A robot's flipper is a short chain track. Between its two sprockets the chain would sag, or be pushed in by a stair's edge. Design a guide that supports the upper and the lower run.

- Chain 08B-1: rollers 8.51 mm, 7.75 mm between the inner plates.
- Sprockets with 40 and 24 teeth, pitch radii 80.9 and 48.7 mm, teeth 2.6 mm higher. Their axes are 277.5 mm apart.
- Four bolts tie the flipper's side plates together, 115 and 195 mm from the large sprocket's axis and 32 mm above and below the middle line. Sleeves on them have 8 mm noses and 12 mm shoulders, turned to suit the guide.
- An edge may press on a run with 320 N.
- The chain runs dry, in grit, at up to 0.5 m/s.
- Eight a year; as light as possible.

The rollers have to run on something that needs no oil and doesn't wear them, so I choose acetal. One flat plate supports both runs, and laser cutting gives its whole shape.

At 6 mm it fits between the chain's inner plates with 1.75 mm to spare. Its long edges follow the tangents of the two sprockets, 0.5 mm inside the rollers. A taut chain runs free, and touches only when it sags or is pushed in.

The plate reaches from 89 to 221 mm from the large axis, which leaves over 5 mm to the teeth at both ends.

Beside the plate's ends nothing carries the chain. Where an edge pushes a slack run in by 4.8 mm, a roller's middle would be level with a square corner, and the roller would catch on the plate's end. So I round all four outer corners to a 10 mm radius: a roller rides up on them unless it is pushed in by 13 mm. Between them the straight edges carry each run from 100 to 212 mm.

Four 8.2 mm holes slip over the sleeves' noses. The noses meet inside the plate, so the bolts clamp metal and not plastic, which would creep.

A window of 60 × 92 mm and two of 18 × 44 save weight. At its thinnest the rim over the large one is still 10 mm.

The model, in CadQuery:

```python
"""Flipper guide. It carries the rollers of both runs between the sprockets."""

import math
import cadquery as cq

LOOSE = 0.2  # play in a laser-cut hole or a spacer
CHAIN_P = 12.7
ROLLER_D = 8.51
HUB_TEETH = 40
TIP_TEETH = 24
FLIPPER_LINKS = 76
SPROCKET_T = 6
TIE_BOLTS = [(x, y) for x in (115, 195) for y in (-32, 32)]
SLEEVE_NOSE_D = 8


def pitch_radius(teeth):
    return CHAIN_P / 2 / math.sin(math.pi / teeth)


def centres(large, small, links):
    """The distance between two sprockets at which a chain of so many links is taut."""
    span = links * CHAIN_P / 2
    for _ in range(20):
        lean = math.asin((pitch_radius(large) - pitch_radius(small)) / span)
        span = (links - large * (0.5 + lean / math.pi) - small * (0.5 - lean / math.pi)) * CHAIN_P / 2 / math.cos(lean)
    return span


FLIPPER_L = centres(HUB_TEETH, TIP_TEETH, FLIPPER_LINKS)


def windows(points, width, height, radius=4):
    return (
        cq.Workplane("XY")
        .pushPoints(points)
        .rect(width, height)
        .extrude(SPROCKET_T)
        .edges("|Z")
        .fillet(radius)
    )


root, tip = (pitch_radius(teeth) for teeth in (HUB_TEETH, TIP_TEETH))
lean = math.asin((root - tip) / FLIPPER_L)


def half_width(x):
    """Height at x of the tangent that runs under the rollers."""
    return (root - ROLLER_D / 2 - 0.5 - x * math.sin(lean)) / math.cos(lean)


x0, x1 = root + 8, FLIPPER_L - tip - 8
guide = (
    cq.Workplane("XY")
    .polyline([(x0, -half_width(x0)), (x1, -half_width(x1)), (x1, half_width(x1)), (x0, half_width(x0))])
    .close()
    .extrude(SPROCKET_T)
    .edges("|Z")
    .fillet(10)  # a roller that is pushed in beside the plate rides up on these
    .cut(windows([(155, 0)], 60, 92, 10))
    .cut(windows([(106, 0), (204, 0)], 18, 44, 6))
    .faces(">Z")
    .workplane(origin=(0, 0, 0))
    .pushPoints(TIE_BOLTS)
    .hole(SLEEVE_NOSE_D + LOOSE)
)

result = guide
```
